- Gives grip under the metal foot plate of a walking frame, on dry indoor floors. 20 a year; one part should serve both feet.
- It covers the plate's flat underside. Openings of up to 46 × 72 mm go through the plate, also where the straps cross, and leave ribs and rims about 8 mm wide. Outline corners as x / y / radius, in mm: −128/−215/44, −12/−215/44, −12/−130/30, 15/−68/10, 15/68/10, −30/68/20, −55/82/40, −128/82/58.
- Six M5 button heads stand 2.75 mm below the plate, 9.5 mm across, at x ±7 and y −46, 0, 46. They must not touch the floor.
- Two straps, 25 wide and 1.5 thick, run across under the plate from x −119.75 to −20.25, centred on y −147 and −27. They must not be walked on.
- Load: 1,260 N on the ball of the foot.

Grip and a flat bond to the plate call for rubber sheet, cut to the given outline and glued on. The glue holds only on the plate's ribs, rims and other solid parts. The rubber bridges the openings, so much of its edge beside the straps is unglued, and may lift there first. A moulded tread would need a tool that 20 pieces a year cannot repay.

The tallest things under the plate are the screw heads, at 2.75 mm. A 4 mm sheet keeps them 1.25 mm off the floor and adds little height.

One window of 25 × 104 mm clears all six heads. It leaves a strip of 2.5 mm along the straight outer edge, the narrowest place, which the glue must hold.

Each strap has its own window, 102 × 29 mm, with 2 mm of room along each side and 1.25 mm at the ends. The straps then lie 2.5 mm above the floor. Beyond the windows at least 7 mm of rubber remains along the inner edge.

The windows go right through, so the sheet has no top or bottom and is simply turned over for the other foot.

CAD program (build123d, mm):

```python
"""Tread."""

from build123d import *

FORK_W = 30
FORK_L = 120
FOOT_LUG = 8
SOLE_W = 116
SOLE_Y = (-215, 82)
SOLE_X = -70
TREAD_T = 4
SOLE_STEP_X = (-30, -55)  # the rear edge steps out from the ear to the heel
FOOT_STRAP_W = 25
FOOT_SLOT_X = 49
FOOT_STRAPS = {"Toe strap": (-147, 60), "Instep strap": (-27, 88)}  # place and height


def outline(*corners):
    """A polygon; a third number rounds that corner."""
    with BuildSketch(mode=Mode.PRIVATE) as sketch:
        points = [c[:2] for c in corners]
        area = sum(a[0] * b[1] - a[1] * b[0] for a, b in zip(points, points[1:] + points[:1]))
        Polygon(*(points if area > 0 else points[::-1]), align=None)
        for x, y, radius in (c for c in corners if len(c) > 2 and c[2]):
            fillet(sketch.vertices().sort_by_distance((x, y, 0))[0], radius)
    return sketch.sketch


def oblong(x0, x1, y0, y1, radius=0):
    return outline((x0, y0, radius), (x1, y0, radius), (x1, y1, radius), (x0, y1, radius))


def pad(sketch, z0, z1, plane=Plane.XY, mode=Mode.ADD):
    extrude(plane.offset(z0) * sketch, z1 - z0, dir=plane.z_dir, mode=mode)


def pocket(sketch, z0, z1, plane=Plane.XY):
    pad(sketch, z0, z1, plane, Mode.SUBTRACT)


def sole_outline():
    """The foot, with an ear for the bracket and a gusset from it toward the ball."""
    inner, outer, ear, half = SOLE_X - SOLE_W / 2, SOLE_X + SOLE_W / 2, FORK_L / 2 + FOOT_LUG, FORK_W / 2
    toe, heel = SOLE_Y
    return outline((inner, toe, 44), (outer, toe, 44), (outer, -130, 30), (half, -ear, 10), (half, ear, 10),
                   (SOLE_STEP_X[0], ear, 20), (SOLE_STEP_X[1], heel, 40), (inner, heel, SOLE_W / 2))


with BuildPart() as p:
    pad(sole_outline(), -TREAD_T / 2, TREAD_T / 2)
    pocket(oblong(-12.5, 12.5, -52, 52, 4), -TREAD_T, TREAD_T)  # round the screw heads
    for y, _ in FOOT_STRAPS.values():
        pocket(oblong(SOLE_X - FOOT_SLOT_X - 2, SOLE_X + FOOT_SLOT_X + 2, y - FOOT_STRAP_W / 2 - 2, y + FOOT_STRAP_W / 2 + 2, 2), -TREAD_T, TREAD_T)

result = p.part
```
